A pocket drone flies on four two-blade propellers. This one turns clockwise, seen from above.

- Lift: 0.28 N at about 12,300 rpm in hover, 0.5 N at most near 15,800 rpm, for as little torque as possible.
- Shaft: a steel end 1.35 mm in diameter and 4.7 mm long. The owner replaces the propeller by hand, without tools.
- Stowed, the blades lie along a bay. They may reach 5.5 mm to each side of the shaft's axis and 6.3 mm above the hub's lower face.
- The next propeller's shaft is 40.2 mm away along the bay, with a hub up to 5 mm wide. That propeller is the mirror image of this one, on the same kind of shaft end. It sits 1.9 mm higher on one side of the drone and 1.9 mm lower on the other, and the blades of the two overlap.
- It hits walls and floors, and should bend before it breaks.
- Two per drone: 100,000 a year.

Lift costs least power with the largest disc, so the radius is 37.5 mm: the next hub leaves 37.7.

The bay also sets the blade's width seen from above, which is 10.4 mm at most, 14 mm out, and narrows to 7.6 mm near the tip. Where the next propeller's blades overlap these, they slope the same way, so the 1.9 mm of height keeps them about 0.5 mm apart. Pitch falls from 22° near the hub to 15° at the tip, where the blade moves faster. Thickness goes from 1.4 mm beside the hub to 0.9 mm at the tip, with 0.5 mm edges that fill in the mould.

PA12 bends where a stiffer plastic would snap. Spin hardly loads it: at 62 m/s tip speed, half of density times speed squared is about 2 MPa.

The hub is 4.6 mm wide, with a 1.34 mm bore 4.6 mm deep. The 0.01 mm of grip on the shaft holds it by an estimated 30 N, to be tested. In PA6, which also bends before it breaks, that grip wouldn't last: in room air PA6 takes up about 3% of water and grows by about 0.7%, which widens the bore by 0.009 mm, and the propeller could fly off. PA12 grows by only about 0.2%, or 0.003 mm here, which leaves 0.007 mm of grip, or about 21 N. The mould's core pin is sized on the first mouldings, as each 0.001 mm of grip is worth about 3 N. A pip on the hub's axis takes the gate, so both blades fill alike and balance. It ends at 6 mm, inside the bay.

The mirror image fits the same shaft, but would push this corner of the drone down, and flip it at take-off. Only the slope of the blades would tell the two apart, so each blade has a raised letter A on its upper face, 2 mm high and 0.15 mm proud, 16 mm out. There the next propeller's blade, when it lies above, still clears the letter by about 0.6 mm. The owner must also see which arm takes which: the mirror image's designer is asked for a B of the same size, and the designer of the drone's top shell for each arm's letter beside its hinge, also 2 mm high and 0.15 mm proud.

The model, in build123d:

```python
"""Propeller A, moulded in PA12, which keeps its grip on the shaft in damp air."""

from functools import cache
from math import radians, tan
from build123d import *

DRAFT = 0.6
SPIGOT_D = 1.35
PROP_GRIP = 0.01
MARK_X, MARK_H = 16, 0.15  # the letter on each blade: how far out its middle is, and how far it is raised
PROP_R, HUB_D, HUB_H, HUB_BORE_L, BLADE_Z, BLADE_LAND, PIP_D, PIP_TOP = 37.5, 4.6, 5.2, 4.6, 3.8, 0.5, 1.8, 6
BLADE = [(1, 1.8, -1.8, 16, 0, 1.8), (3.2, 3, -2.7, 18, 0.2, 1.4), (6.5, 5.3, -3.6, 22, 0.4, 1.1), (14, 5, -5.4, 21, 0.6, 1.1),
         (PROP_R - 1.2, 3.9, -3.7, 15, 0.4, 0.9), (PROP_R - 0.3, 3.6, -3.4, 15, 0.3, 0.9), (PROP_R, 2.9, -2.7, 15, 0.2, 0.9)]
ADD = Mode.ADD
CUT = Mode.SUBTRACT
KEEP = Mode.INTERSECT


def lean(height, angle=DRAFT):
    return height * tan(radians(angle))


def circles(plane, points, d):
    with BuildSketch(plane) as sketch:
        with Locations(*points):
            Circle(d / 2)
    return sketch.sketch


def polygon(plane, points):
    with BuildSketch(plane) as sketch:
        with BuildLine():
            Polyline(*points, close=True)
        make_face()
    return sketch.sketch


def level(z0, z1):
    """The sketch plane at z0 that faces z1, and the sign that y has on it."""
    way = 1 if z1 > z0 else -1
    return Plane((0, 0, z0), x_dir=(1, 0, 0), z_dir=(0, 0, way)), way


def boss(points, d, z0, z1, mode=ADD, draft=DRAFT):
    """Round bosses or holes that narrow from z0 to z1."""
    plane, way = level(z0, z1)
    extrude(circles(plane, [(x, way * y) for x, y in points], d), abs(z1 - z0), taper=draft, mode=mode)


def hole(points, d, z0, z1, lead=0.25, draft=0):
    """Holes from z0 to z1, with a lead-in at z0."""
    boss(points, d, z0, z1, CUT, draft)
    boss(points, d + 2 * lead, z0, z0 + (1.2 if z1 > z0 else -1.2) * lead, CUT, 45)


def turned(points, mode=ADD):
    """An outline of (radius, z), revolved about z."""
    revolve(polygon(Plane.XZ, points), Axis.Z, mode=mode)


def blade_line(row):
    """Leading edge, middle and trailing edge of a blade's mean line, as (y, z)."""
    _, lead, trail, pitch, camber, _ = row
    return [(y, BLADE_Z + lean(y, pitch) + rise) for y, rise in ((lead, -camber / 2), ((lead + trail) / 2, camber / 2), (trail, -camber / 2))]


def blade_section(row):
    line, halves = blade_line(row), (BLADE_LAND / 2, row[5] / 2, BLADE_LAND / 2)
    upper, lower = ([(y, z + side * h) for (y, z), h in zip(line, halves)] for side in (1, -1))
    with BuildSketch(Plane.YZ.offset(row[0])) as sketch:
        with BuildLine():
            Spline(*upper)
            Line(upper[2], lower[2])
            Spline(*lower[::-1])
            Line(lower[0], upper[0])
        make_face()
    return sketch.sketch


@cache
def make_propeller_b():
    """Turns anticlockwise seen from above."""
    r = HUB_D / 2
    with BuildPart() as propeller:
        blade = loft([blade_section(row) for row in BLADE], ruled=True)
        add(blade.rotate(Axis.Z, 180))
        turned([(0, 0), (r - 0.3, 0), (r, BLADE_Z - 1.2), (r, BLADE_Z + 1), (r - 0.4, HUB_H), (PIP_D / 2 + 0.2, HUB_H), (PIP_D / 2, PIP_TOP), (0, PIP_TOP)])
        hole([(0, 0)], SPIGOT_D - PROP_GRIP, 0, HUB_BORE_L, 0.2)
    return propeller.part


def letter_a(blades):
    """A letter A for the blade along x, 2 mm high, with its head outward. Its top follows the blade's upper face."""
    outline = [(-1, -1), (1, -0.15), (1, 0.15), (-1, 1), (-1, 0.68), (-0.5, 0.47), (-0.5, -0.47), (-1, -0.68)]
    eye = [(-0.2, -0.34), (0.6, 0), (-0.2, 0.34)]
    with BuildPart() as letter:
        extrude(polygon(Plane.XY, [(MARK_X + x, y) for x, y in outline]), PIP_TOP, both=True)
        add(blades.moved(Location((0, 0, MARK_H))), mode=KEEP)
        extrude(polygon(Plane.XY, [(MARK_X + x, y) for x, y in eye]), PIP_TOP, both=True, mode=CUT)
    return letter.part


@cache
def make_propeller_a():
    """Turns clockwise seen from above. The letters tell it from its mirror image."""
    with BuildPart() as propeller:
        add(mirror(make_propeller_b(), Plane.XZ, mode=Mode.PRIVATE))
        letter = letter_a(propeller.part)
        add(letter)
        add(letter.rotate(Axis.Z, 180))
    return propeller.part


result = make_propeller_a()
```
